When a cryopump warms up, the gas it has trapped must escape through a relief valve. This part leads the gas from the vessel's base to that valve, which lies on its side.

- Base: 15 mm thick, with a 16 mm hole straight through. Start flush with its lower, vacuum face.
- Valve flange: axis horizontal, 36.5 mm above the base's upper face. Its back face is 41 mm sideways from the hole's axis and has a socket 16 mm across and 5 mm deep, followed by a 12.7 mm bore.
- Mesh strainer: its sprung neck, 13 mm across when free, grips inside this part up to 12 mm above the vacuum face. It needs a straight, round bore there.
- Pressure: full vacuum inside in service, up to 25 kPa gauge when venting.
- Temperature: up to 70 °C.
- Quantity: 600 a year.

The gas has to turn through 90 degrees between two sockets. One bent tube does that with joints only at its ends, where it is welded to the base and the flange. It is 304, like other vacuum walls that are welded.

The tube is 15.875 mm outside with a 1.6 mm wall. It fits both 16 mm holes, and its 12.7 mm bore meets the flange's bore without a step. The strainer's neck is squeezed by about 0.3 mm, which holds it.

The bend has a 25.4 mm centreline radius, 1.6 times the diameter. It leaves 26.1 mm of straight tube at the base, well past the strainer's 12 mm, and 20.6 mm at the flange, of which 5 mm is in the socket.

Bending thins the outer wall to about 1.6 x 25.4 / 33.3 = 1.2 mm. One atmosphere then gives 0.1 x 15.9 / (2 x 1.2) = 0.7 MPa, so pressure does not decide the wall.

CAD program (OpenSCAD, mm):

```openscad
// Relief elbow.

$fn = 192;

Z_BASE = 359;
BASE_T = 15;
Z_RELIEF = 395.5;
X_RELIEF = 41;
ELBOW_D = 15.875;
ELBOW_WALL = 1.6;
ELBOW_SOCKET = 5;
BEND_R = 25.4;
ELBOW_RISE = Z_RELIEF - Z_BASE + BASE_T;
ELBOW_REACH = X_RELIEF + ELBOW_SOCKET;
eps = 0.01;

// A round bar along the elbow's path, longer by extra at both ends
module elbow_bar(r, extra = 0) {
    // Riser
    translate([0, 0, -extra])
        cylinder(r = r, h = ELBOW_RISE - BEND_R + extra + eps);

    // Bend
    translate([BEND_R, 0, ELBOW_RISE - BEND_R])
        rotate([90, 0, 0])
            rotate([0, 0, 90])
                rotate_extrude(angle = 90)
                    translate([BEND_R, 0])
                        circle(r = r);

    // Outlet
    translate([BEND_R - eps, 0, ELBOW_RISE])
        rotate([0, 90, 0])
            cylinder(r = r, h = ELBOW_REACH - BEND_R + extra + eps);
}

difference() {
    elbow_bar(ELBOW_D / 2);
    elbow_bar(ELBOW_D / 2 - ELBOW_WALL, extra = 1);
}
```
